The right half of the silver housing round a ball launcher's barrel; 3,000 a year. It hides the structure and a moving cable loop at the tail, and it carries the front bezel.

Datum: the barrel's axis; s forward from the tilt axis, h upward, widths from the middle plane.
- Barrel: ribs reach 36 mm out. Sockets of 6.4 mm bore at s = 86 and 161 have their floors 27 mm out.
- Wheels: 100 mm across, at s = 138, h = ±68.5. The upper one has its motor on this side, with a flange 62 mm across. The lower one turns its open side this way, at up to 6,000 rpm, and its guard covers only what lies below h = -68.5. Behind it a wall of the barrel stands 60 mm from its axis and reaches 20 mm out.
- Bezel: closes the mouth at s = 209, where the outline is 82 mm wide and 112 high with 17 mm corners. Its skirt is 1.2 mm thick and 3 mm deep, and has a snap hook on each side, 10 mm wide, which catches at s = 196.2 and reaches 38.1 mm out.
- Left half: threads for 2.9 mm screws at (s, h) = (30, 49), (47, -60.5) and (27, -60.5). Round the first stands a spigot, 5.8 mm across and 1.2 high.
- Three red strips, 8 x 50 mm, show through the side and are glued from inside.
- Someone may lean on the bezel with 100 N downward, at s = 213.

ABS moulds cleanly and takes the silver paint. A 2.5 mm wall with its inside 38.5 mm out clears the barrel's ribs. Above and below, the shell is cut away from h = ±37.5 outward. Above, that is where the motor's flange begins. Below, it leaves the lower wheel's side bare for 31 mm, down to the guard, and a finger can reach the spinning tyre. The guard's designer is therefore asked to make its side, 27 mm out, a closed disc 100 mm across, which runs on up behind the shell. Without that disc the launcher must not run. The disc crosses the line of this half's bottom between s = 89 and 100. A notch for the barrel's wall alone, 21.5 mm out, would strike it, so the notch reaches 28.5 mm out and clears the disc by 1.5 mm.

Two hollow pegs stand on the barrel's socket floors and set the shell's distance. They also take the lean: pegs 75 mm apart with the load 52 mm ahead of the front one put 169 N on the front pair, or 85 N on this half. With a 9 mm lever on a 6.5 mm peg bored 3.5, that is about 31 MPa. ABS yields near 40, so this is to be tested.

Screws at the mouth would show. The bezel holds the halves there instead: its skirt lies in a rebate and its hook snaps over a ledge inside the wall. The three screws are all at the tail. The strips' windows slant 20° and draw sideways with the rest.

The part in CadQuery (millimetres):

```python
"""Shell right.

The barrel's axis is the y axis: s runs toward -y, and h along z. The half is drawn on the +x side and mirrored to -x at the end.
"""

import math
import cadquery as cq

WALL, THIN = 3, 2.5
DRAFT = 1
SCREW_PASS = 3.2
SCREW_WELL = 6.2
SPIGOT_D = 5.8
SPIGOT_H = 1.2
SHELL_PEGS = (86, 161)
NIP = 138
DISC_R = 60
GUARD_OUT = 27  # the lower wheel's guard: its side is to become a disc that runs on up behind the shell
PEG_D, PEG_BORE, PEG_SEAT = 6.5, 3.5, 27
SHELL_TAIL = ((-70, 0, 31, 48, -57, 19), (-15, 0, 35, 62, -57, 19), (57, 13, 35.5, 67, -57.5, 18))  # ahead, slant, half width, top, bottom, radius
SHELL_FRONT = (SHELL_TAIL[-1], (75, 13, 41, 66, -59, 17), (209, 0, 41, 56, -56, 17))
SHELL_REAR_CUT = ((-80, 70), (24, 0, 30), (33, -30, 40), (39, -70), (-80, -70))
SHELL_TOP_CUT = ((33, 75), (66, 37.5, 7), (182, 37.5, 10), (200, 50), (200, 75))
SHELL_LOW_CUT = ((100, -75), (100, -37.5, 8), (182, -37.5, 10), (200, -50), (200, -75))
SHELL_SCREW, SHELL_LUGS = (30, 49), ((47, -60.5), (27, -60.5))
STRIPS = 3
STRIP_AT = 106
STRIP_PITCH = 37
STRIP_W = 8
STRIP_H = 50
STRIP_SLANT = 20
SKIRT_H = 3
SKIRT_T = 1.2
ARM_X = 37.2
ARM_HALF = 5
HOOK_Z = -12.8
PX = (1, 0, 0)
NX = (-1, 0, 0)


def tan(degrees):
    return math.tan(math.radians(degrees))


def outline(points):
    """A closed outline through (u, v) or (u, v, corner radius)."""
    face = cq.Face.makeFromWires(cq.Wire.makePolygon([cq.Vector(*p[:2]) for p in points], close=True))
    for u, v, r in (p for p in points if len(p) == 3):
        corner = min(face.Vertices(), key=lambda p: (p.Center() - cq.Vector(u, v)).Length)
        face = face.fillet2D(r, [corner])
    return face.outerWire()


def narrowed(points, d):
    """The same outline with every side moved in by d; rounded corners stay concentric."""
    corners = [cq.Vector(*p[:2]) for p in points]
    following = corners[1:] + corners[:1]
    turn = math.copysign(1, sum(a.cross(b).z for a, b in zip(corners, following)))
    result = []
    for p, before, at, after in zip(points, corners[-1:] + corners[:-1], corners, following):
        a, b = (at - before).normalized(), (after - at).normalized()
        bend = a.cross(b).z * turn  # positive at a convex corner
        to = at + (b - a) * (d / bend)
        result.append((to.x, to.y, *[r - math.copysign(1, bend) * d for r in p[2:]]))
    return result


def both_sides(half):
    return [*half, *[(-p[0], *p[1:]) for p in half[::-1] if p[0]]]


def rect(u0, u1, v0, v1):
    return (u0, v0), (u1, v0), (u1, v1), (u0, v1)


def prism(plane, points, length, draft=DRAFT):
    """An outline drawn out from a plane; it narrows by the draft as it goes."""
    base = outline(points)
    if draft:
        end = outline(narrowed(points, length * tan(draft))).moved(cq.Location(cq.Vector(0, 0, length)))
        body = cq.Solid.makeLoft([base, end], True)
    else:
        body = cq.Solid.extrudeLinear(base, [], cq.Vector(0, 0, length))
    return cq.Workplane(obj=body.moved(plane.location))


def across(points, x0, x1, draft=DRAFT):
    """A (y, z) outline drawn from x0 to x1."""
    return prism(cq.Plane.named("YZ", (x0, 0, 0)), points, x1 - x0, draft)


def upright(points, z0, z1, draft=DRAFT):
    """An (x, y) outline drawn from z0 to z1."""
    return prism(cq.Plane.named("XY", (0, 0, z0)), points, z1 - z0, draft)


def pin(at, way, d, length, draft=DRAFT):
    """A boss, peg or cored hole: d across at its root, narrowing by the draft."""
    return cq.Workplane(obj=cq.Solid.makeCone(d / 2, d / 2 - length * tan(draft), length, cq.Vector(*at), cq.Vector(*way)))


def screw_hole(y, z, depth=9):
    """Between two half shells: the right one passes the screw."""
    return pin((-SPIGOT_H, y, z), PX, SCREW_PASS + 0.1, depth + SPIGOT_H, 0.6)


def spigot(y, z):
    """Round such a screw: the left half's spigot has its socket in the right one."""
    return pin((0, y, z), PX, SPIGOT_D + 0.06, SPIGOT_H + 0.1, 8)


def screw_well(y, z):
    """The cored well behind such a screw's head."""
    return pin((WALL, y, z), PX, SCREW_WELL, 45, -0.6)


def ahead(points):
    return [(-p[0], *p[1:]) for p in points]


def shell_outline(slant, half, top, low, r, inset):
    k, fall = 1 / math.cos(math.radians(slant)), half * tan(2)
    return both_sides([(0, (low + inset) * k), (half - inset, (low + fall + inset) * k, r - inset),
        (half - inset, (top - fall - inset) * k, r - inset), (0, (top - inset) * k)])


def shell_section(s, slant, *sizes):
    place = cq.Location(cq.Vector(0, -s, 0), cq.Vector(1, 0, 0), 90 - slant)
    return outline(shell_outline(slant, *sizes)).moved(place)


def mouth_outline(inset):
    return shell_outline(*SHELL_FRONT[-1][1:], inset)


def shell_body(inset):
    past = lambda row, by: (row[0] + by, *row[1:])
    tail, front = (past(SHELL_TAIL[0], -inset), *SHELL_TAIL[1:]), (*SHELL_FRONT[:-1], past(SHELL_FRONT[-1], inset))
    rear = cq.Solid.makeLoft([shell_section(*row, inset) for row in tail])
    return cq.Workplane(obj=rear).union(cq.Workplane(obj=cq.Solid.makeLoft([shell_section(*row, inset) for row in front], True)))


SHELL_HALF, SHELL_END = SHELL_FRONT[-1][2], SHELL_FRONT[-1][0]


def strip_window(k):
    sections = []
    for x, back, out in ((SHELL_HALF - THIN - 0.5, -0.7, 0.1), (SHELL_HALF + 0.5, 4.8, 0.3)):  # its rear edge is bevelled
        place = cq.Location(cq.Vector(x, -STRIP_AT - k * STRIP_PITCH, 0), cq.Vector(1, 0, 0), -STRIP_SLANT) * cq.Plane.named("YZ").location
        sections.append(outline(rect(-STRIP_W / 2 - out, STRIP_W / 2 + 1 + back, -STRIP_H / 2 - out, STRIP_H / 2 + out)).moved(place))
    return cq.Workplane(obj=cq.Solid.makeLoft(sections, True))


def shell_cuts():
    wheel_notch = across(rect(-NIP, DISC_R + 1.5 - NIP, -75, -40), 0, GUARD_OUT + 1.5)  # clears the barrel's wall and the guard's disc
    return [*[across(ahead(cut), 0, 50, -DRAFT) for cut in (SHELL_REAR_CUT, SHELL_TOP_CUT, SHELL_LOW_CUT)], wheel_notch, *[strip_window(k) for k in range(STRIPS)]]


def shell_rebate():
    """The bezel's skirt lies in it."""
    start = cq.Plane.named("XZ", (0, SKIRT_H - SHELL_END, 0))
    return prism(start, rect(-50, 50, -70, 70), 10, 0).cut(prism(start, mouth_outline(SKIRT_T + 0.1), SKIRT_H - 0.3, 0))


def shell_skin():
    boss = pin((0, -SHELL_SCREW[0], SHELL_SCREW[1]), PX, 9.4, 40, -0.6).intersect(shell_body(THIN / 2))
    skin = shell_body(0).cut(shell_body(THIN)).union(boss)
    skin = skin.intersect(cq.Workplane("XY").box(100, 600, 300, centered=(False, True, True)))
    for cut in [*shell_cuts(), shell_rebate()]:
        skin = skin.cut(cut)
    for s in SHELL_PEGS:
        skin = skin.union(pin((SHELL_HALF - 1, -s, 0), NX, PEG_D, SHELL_HALF - 1 - PEG_SEAT, 0.6))
        skin = skin.cut(pin((PEG_SEAT, -s, 0), PX, PEG_BORE, SHELL_HALF - THIN - PEG_SEAT, 0.6))
    x, y = ARM_X + 0.15, -SHELL_END - HOOK_Z - 0.2
    return skin.union(upright([(x, y), (x + 1.7, y), (x + 1.7, y - 4.5), (x, y - 1)], -ARM_HALF - 1, ARM_HALF + 1, 0))  # the bezel's hook snaps over it


(s, h), (first, lug_h), (last, _) = SHELL_SCREW, *SHELL_LUGS
half = shell_skin().union(across(rect(-first, 5 - last, lug_h + 3.7, lug_h + 5.8), 0, 7))
for lug_s, _ in SHELL_LUGS:
    half = half.union(across([(-lug_s - 3.3, lug_h + 4.5), (-lug_s - 3.3, lug_h - 3.3, 2), (-lug_s + 3.3, lug_h - 3.3, 2), (-lug_s + 3.3, lug_h + 4.5)],
        0, WALL))
for hole in [spigot(-s, h), screw_hole(-s, h), screw_well(-s, h), *[screw_hole(-lug_s, lug_h) for lug_s, _ in SHELL_LUGS]]:
    half = half.cut(hole)

result = half.mirror("YZ")
```
